- Carries and guides the left side of a UPS case in a 2U, 19-inch rack; front member of a telescoping support.
- Datum: rear face of the front post, middle of the 2U, hole column.
- Post: M5 screws at ±6.35, ±22.225 and ±38.1 mm; tips reach 15 mm back.
- Case: 430 to 440 mm wide, centred between columns 465.1 mm apart, 550 mm deep. Underside 42 mm below the middle, with 2.4 mm free beneath. Guide it with about 0.5 mm play at 440; a 430 case can then stand 23 mm inboard of the column and still needs 10 mm of support.
- Rear member: slides on a plane 8.5 mm inboard of the column, 62 mm high about the middle, on two flush M5 clinch studs at 335 and 655 mm. Closed, its full-height rear end reaches forward to 688 mm, its screws to 680.
- Loads: 500 N down, possibly all on the front 20 mm; 250 N sideways.
- Indoors, some condensation. 3,000 a year.

The load on the front 20 mm sets the sheet. A centred 430 mm case bears 8 mm from the middle of the web's thickness, so 2 mm sheet sees 500 × 8 / (20 × 2² / 6) = 300 MPa. That calls for S355, and 2 mm still fits under the case. A narrow case hard to the far side will yield the ledge locally; thicker sheet would use up the height.

The web is 88 mm high with a 25 mm ledge, which leaves 12 mm under a 430 mm case guided hard to the far side. Three pads, 1.5 mm high with sloped walls, do the guiding. The top edge folds outboard for stiffness. The fold starts at 18 mm and its return stops at 680 mm, clear of the post screws, and it ends 0.5 mm above the sliding member. Behind the ledge a 12 mm lip turns outboard, below the lowest screw.

Turret punching and a press brake suit 3,000 a year. Drawn collars give 3.5 mm of M5 thread. Round reliefs end the folds, and zinc plating handles condensation.

The model, in CadQuery:

```python
"""Left rail. Front flange at x = 0, UPS face of the web at y = 0, middle of the web at z = 0."""

import math

import cadquery as cq

HEIGHT = 88
MID = HEIGHT / 2
RACK_HOLES = [side * z for z in (6.35, 22.225, 38.1) for side in (1, -1)]  # from the middle of the flange
HOLE_Y = 10.5  # hole column from the web's UPS face: columns 465.1 apart leave 444.1 between the webs
FLANGE_W, CORNER_R = 19, 3
THREAD = 5
COLLAR_H = 1.5  # drawn collars lengthen the threads behind the flanges
SCREW_ROOM = 15  # for the tips of the post screws, from the face of a flange
CLOSED = 695  # over both flanges
T, BEND_R = 2, 2
WEB_Z = MID - T - BEND_R  # the web is flat this far below its middle
RAIL_L = 687
LEDGE_W, LEDGE_FROM, LEDGE_TO = 25, 13, 594  # leaves room in the 2U for a case 86 high
FOLD_R, FOLD_FROM = 4.5, 18  # top fold
FOLD_Z = MID - FOLD_R - T  # its centre, from the middle of the web
FOLD_LEG = 6  # its return stiffens the rail sideways
RETURN_TO, NOTCH_TILT = CLOSED - SCREW_ROOM, 30  # behind this the fold ends so many degrees past its crown
RELIEF_W, FOLD_RELIEF_W = 5, 3  # the wide reliefs ease the loaded ends of the ledge
LIP_W, LIP_FROM = 12, LEDGE_TO + RELIEF_W  # the bottom lip passes under the lowest post screw
TOP_TAB, LOW_TAB = FOLD_FROM - FOLD_RELIEF_W, LEDGE_FROM - RELIEF_W  # the web keeps its full height this far
PAD_L, PAD_W, PAD_R = 29, 17, 2  # flat tops of the embossed pads, and the radius of their shoulders
PAD_H = 1.5  # 441.1 apart in the rack, the pads guide a UPS 430 to 440 wide
PAD_X, PAD_PITCH = 118, 186
PAD_Z = (11, 11, 5)  # above the middle of the web; the rear pad stands lower
PADS = [(PAD_X + n * PAD_PITCH, z) for n, z in enumerate(PAD_Z)]
STUD_D = 5
STUD_X = (335, 655)  # the studs guide the extension and hand the UPS's weight on to it


def fold_section(plane, t, r, leg):
    """An open hem of 180 degrees on top of a web whose face is at x = 0; its centre is at y = 0."""
    return (
        cq.Workplane(plane)
        .moveTo(0, 0)
        .threePointArc((r + t, r + t), (2 * (r + t), 0))
        .lineTo(2 * (r + t), -leg)
        .lineTo(2 * r + t, -leg)
        .lineTo(2 * r + t, 0)
        .threePointArc((r + t, r), (t, 0))
        .close()
    )


def angle_section(plane, t, r, leg):
    """A bend of 90 degrees and its leg along +y, with the outside corner at the origin."""
    centre = r + t
    outer = centre - (r + t) * math.sqrt(0.5)
    inner = centre - r * math.sqrt(0.5)
    return (
        cq.Workplane(plane)
        .moveTo(centre, 0)
        .threePointArc((outer, outer), (0, centre))
        .lineTo(0, leg)
        .lineTo(t, leg)
        .lineTo(t, centre)
        .threePointArc((inner, inner), (centre, t))
        .close()
    )


def rack_flange(t, r, width, hole_y):
    """A 2U flange with six tapped collars; it bears on the post at x = 0."""
    flange = (
        angle_section(cq.Plane.XY(origin=(0, 0, -MID)), t, r, width)
        .extrude(HEIGHT)
        .edges("|X")
        .fillet(CORNER_R)
    )
    holes = cq.Workplane("YZ").pushPoints([(hole_y, z) for z in RACK_HOLES])
    collars = holes.circle((THREAD + t) / 2).extrude(t + COLLAR_H)
    threads = holes.circle(THREAD / 2).extrude(t + COLLAR_H)
    return flange.union(collars).cut(threads)


# web, with a relief at each end of a bend
web = (
    cq.Workplane("XZ")
    .moveTo(T + BEND_R, -MID)
    .lineTo(LOW_TAB, -MID)
    .lineTo(LOW_TAB, -WEB_Z)
    .threePointArc((LOW_TAB + RELIEF_W / 2, -WEB_Z + RELIEF_W / 2), (LEDGE_FROM, -WEB_Z))
    .lineTo(LEDGE_TO, -WEB_Z)
    .threePointArc((LEDGE_TO + RELIEF_W / 2, -WEB_Z + RELIEF_W / 2), (LIP_FROM, -WEB_Z))
    .lineTo(RAIL_L, -WEB_Z)
    .lineTo(RAIL_L, FOLD_Z)
    .lineTo(FOLD_FROM, FOLD_Z)
    .threePointArc((TOP_TAB + FOLD_RELIEF_W / 2, FOLD_Z - FOLD_RELIEF_W / 2), (TOP_TAB, FOLD_Z))
    .lineTo(TOP_TAB, MID)
    .lineTo(T + BEND_R, MID)
    .close()
    .pushPoints([(x, 0) for x in STUD_X])
    .circle(STUD_D / 2)
    .extrude(-T)
    .edges(cq.selectors.NearestToPointSelector((LOW_TAB, T / 2, -MID)))
    .fillet(CORNER_R)
    .edges(cq.selectors.NearestToPointSelector((TOP_TAB, T / 2, MID)))
    .fillet(CORNER_R)
)

# oval pads with rounded shoulders, hollow behind; walls at 45 degrees
pads = (
    cq.Workplane("XZ")
    .pushPoints(PADS)
    .slot2D(PAD_L + 2 * PAD_H, PAD_W + 2 * PAD_H)
    .extrude(PAD_H, taper=45)
)
rail = web.union(pads).cut(pads.translate((0, T, 0))).faces("<Y").edges().fillet(PAD_R)

# top fold; its return stops short of the rear flange's top screw
fold = fold_section(cq.Plane.YZ(origin=(FOLD_FROM, 0, FOLD_Z)), T, FOLD_R, FOLD_LEG).extrude(RAIL_L - FOLD_FROM)
notch = (
    cq.Workplane("XY")
    .box(SCREW_ROOM, FLANGE_W, 2 * FOLD_R + 3 * T, centered=(False, False, True))
    .rotate((0, 0, 0), (1, 0, 0), -NOTCH_TILT)
    .translate((RETURN_TO, FOLD_R + T, FOLD_Z))
)
rail = rail.union(fold).cut(notch)

# bottom lip behind the ledge
lip = (
    angle_section(cq.Plane((RAIL_L, 0, -MID), (0, 0, 1), (-1, 0, 0)), T, BEND_R, LIP_W)
    .extrude(RAIL_L - LIP_FROM)
    .edges("|Z")
    .fillet(CORNER_R)
)

# ledge
ledge = (
    angle_section(cq.Plane((LEDGE_FROM, T, -MID), (0, 0, 1), (1, 0, 0)), T, BEND_R, LEDGE_W + T)
    .extrude(LEDGE_TO - LEDGE_FROM)
    .edges("|Z")
    .fillet(CORNER_R)
)

result = rail.union(lip).union(ledge).union(rack_flange(T, BEND_R, FLANGE_W, HOLE_Y))
```
